Behind each door opening of a small utility vehicle, the sill ends in a bare, sloping cut just ahead of the rear wheel. Shins, stones and gateposts find it. A soft piece is wanted there.

- The sill's end face is 90 mm long and 15 mm wide, and slopes 60 degrees from the horizontal. It is a hollow aluminium profile, open at the end. The opening there is 8.5 mm wide and 83 mm long, between an outer wall of 3.5 mm and an inner wall of 3 mm.
- The rear fender's lower edge ends about level with the top of that slope. The fender's edge stands 29 mm further out there than the sill's outer face.
- The tyre stays more than 80 mm away.
- No load but knocks; sun, water, salt and mud all year.
- Nothing may need access from inside the sill.
- Two per vehicle, 4,000 a year.

A block of EPDM rubber does this: it gives under a knock and stands sun and salt. Its section is the same all along, but for a tongue that is trimmed at both ends, so it is extruded and sawn, with no mould to pay for.

The section is 40 x 20 mm without the tongue. The 40 covers the sill's 15 mm and 25 of the 29 mm step out to the fender, so it ends 4 mm inside the fender's edge. The 20 mm depth is there to yield, and 5 mm radii on three corners leave no edge along its length to catch a trouser leg. Only the sawn ends and the corner on the sill's inner wall keep square edges.

At 84 mm long it starts just under the fender's edge, 10 mm down the slope, and runs about 4 mm past the sill's lower corner, so that corner is covered too. It is glued to the end face and into the opening there, so it needs no holes and covers most of the open profile. Both ends are alike, so the same piece fits left and right, turned end for end.

The tongue is there because glue doesn't hold a plain block. With a 5 mm radius on all four corners, such a block misses the sill's 3 mm inner wall and sticks to little but the 3.5 mm outer wall, about 3.5 x 80 = 280 mm², with 25 mm of rubber overhanging it, and a gatepost can peel it off. The tongue is 8 mm wide and 10 mm deep, with its middle 7.25 mm from the block's inboard face, and is glued inside the sill's opening, with 0.25 mm for the glue on each side. Its two flanks add 2 x 64 x 10 = 1280 mm² of glue, which is loaded in shear when the block is pulled off the end face. The corner beside the tongue is square, to sit on the inner wall. The tongue is cut back 10 mm at both ends, so it clears the ends of the opening by over 2 mm, whichever end is down.

The part in CadQuery (millimetres):

```python
"""Sill bumper."""

import cadquery as cq

length = 84
trim = 10  # the tongue is cut back at both ends, to clear the ends of the sill's opening

# The glued side is on top. The inboard face is at -Y on the left sill; on the right the piece is turned end for end.
tongue = cq.Workplane("YZ", origin=(trim, -12.75, 25)).rect(8, 10).extrude(length - 2 * trim)

result = (
    cq.Workplane("YZ")
    .center(0, 10)
    .rect(40, 20)
    .extrude(length)
    .edges("|X and (<Z or >Y)")  # the corner on the sill's inner wall stays square
    .fillet(5)
    .union(tongue)
)
```
